Each main joint of a forked robot arm has its drive in one cheek and a plain support in the other. You are designing the hollow stub for the support side. It is fixed to the cheek and carries the inner ring of a ball bearing, and the cables pass through it.

Measure from the cheek's outer face, inward.

- Cheek: 8 mm thick, 66 mm bore, four M4 threads on a 75 mm circle, at 45° to the stop block's direction.
- Bearing: 50 × 65 × 7 mm, between 14 and 21 mm deep. Its outer ring sits in the inner link, which starts 11 mm deep.
- Stop block: lies on the same outer face, with a straight edge 36 mm from the axis.
- Cables: a 15 mm bundle that bends away at both ends; leave it at least 38 mm.

The radial load reaches about 3.9 kN when the drive pushes the arm against its hard stop. Two go into each arm, so 800 a year.

The cables set the size here, not the load. A 42 mm bore inside the bearing's 50 mm ring leaves a 4 mm wall. With 3.9 kN acting 10.5 mm beyond the supported pilot, bending stays below 5 MPa.

The stub is turned from C45, because a bearing journal wants steel that grinds well. The journal is ground to 50.01 mm, a light press fit. A 54 mm collar gives the inner ring its shoulder at 14 mm.

A pilot of 65.97 mm centres the stub in the cheek's bore, so the screws only clamp. It ends 7 mm deep, inside the 8 mm web. The flange is 84 mm across and 4 mm thick, with four 4.5 mm holes.

That flange would run into the stop block, so one side is cut flat at 35.7 mm from the axis, 0.3 mm short of the block's edge. Both ends of the bore have 1 mm chamfers where the cables bend out.

The model, in CadQuery:

```python
"""Arm trunnion.

z = 0 is the cheek's outer face and Z points outward, so the brief's depths are negative here; X points at the stop block.
CHEEK_IN, CHEEK_SEAT, seat and bearing_y are measured from the arm's middle plane.
"""

import cadquery as cq

CLEARANCE = {2.5: 2.9, 3: 3.4, 4: 4.5, 5: 5.5, 6: 6.6, 8: 9}
LEAD_IN = 0.5
SLIP = 0.03  # a pilot is this much under its bore

CHEEK_IN = 58
CHEEK_SEAT = 66

# A hollow stub that carries the support bearing; the harness passes through it.
seat = CHEEK_SEAT
flange_d = 84
flange_t = 4
pilot_d = 66
pcd = 75
screw = 4
bore_d = 42
bearing = (50, 65, 7)
bearing_y = 52

BEARING_GRIP = 0.01
STOP_R = 36
TRUNNION_FLAT = STOP_R - 0.3
ARM_WEB = CHEEK_SEAT - CHEEK_IN


def trunnion_outline():
    """Radius and height round a trunnion's section; its flange stands on z = 0."""
    bore, journal, pilot, flange, c = bore_d / 2, (bearing[0] + BEARING_GRIP) / 2, (pilot_d - SLIP) / 2, flange_d / 2, LEAD_IN
    collar, end, step = bearing_y - seat, bearing_y - seat - bearing[2], 1 - ARM_WEB
    return [
        (bore, end + 1), (bore + 1, end), (journal - c, end), (journal, end + c), (journal, collar), (journal + 2, collar), (journal + 2, step),
        (pilot - c, step), (pilot, step + c), (pilot, 0), (flange, 0), (flange, flange_t - c), (flange - c, flange_t), (bore + 1, flange_t), (bore, flange_t - 1),
    ]


stub = (
    cq.Workplane("XZ")
    .polyline(trunnion_outline())
    .close()
    .revolve(360, (0, 0, 0), (0, 1, 0))
    .faces(">Z")
    .workplane(origin=(0, 0, flange_t))
    .polarArray(pcd / 2, 45, 360, 4)
    .hole(CLEARANCE[screw], flange_t)
)

# the stop block's edge lies 0.3 mm beyond this flat
beyond_flat = (
    cq.Workplane("YZ", origin=(TRUNNION_FLAT, 0, 0))
    .rect(2 * flange_d, 2 * flange_d)
    .extrude(flange_d)
)

result = stub.cut(beyond_flat)
```
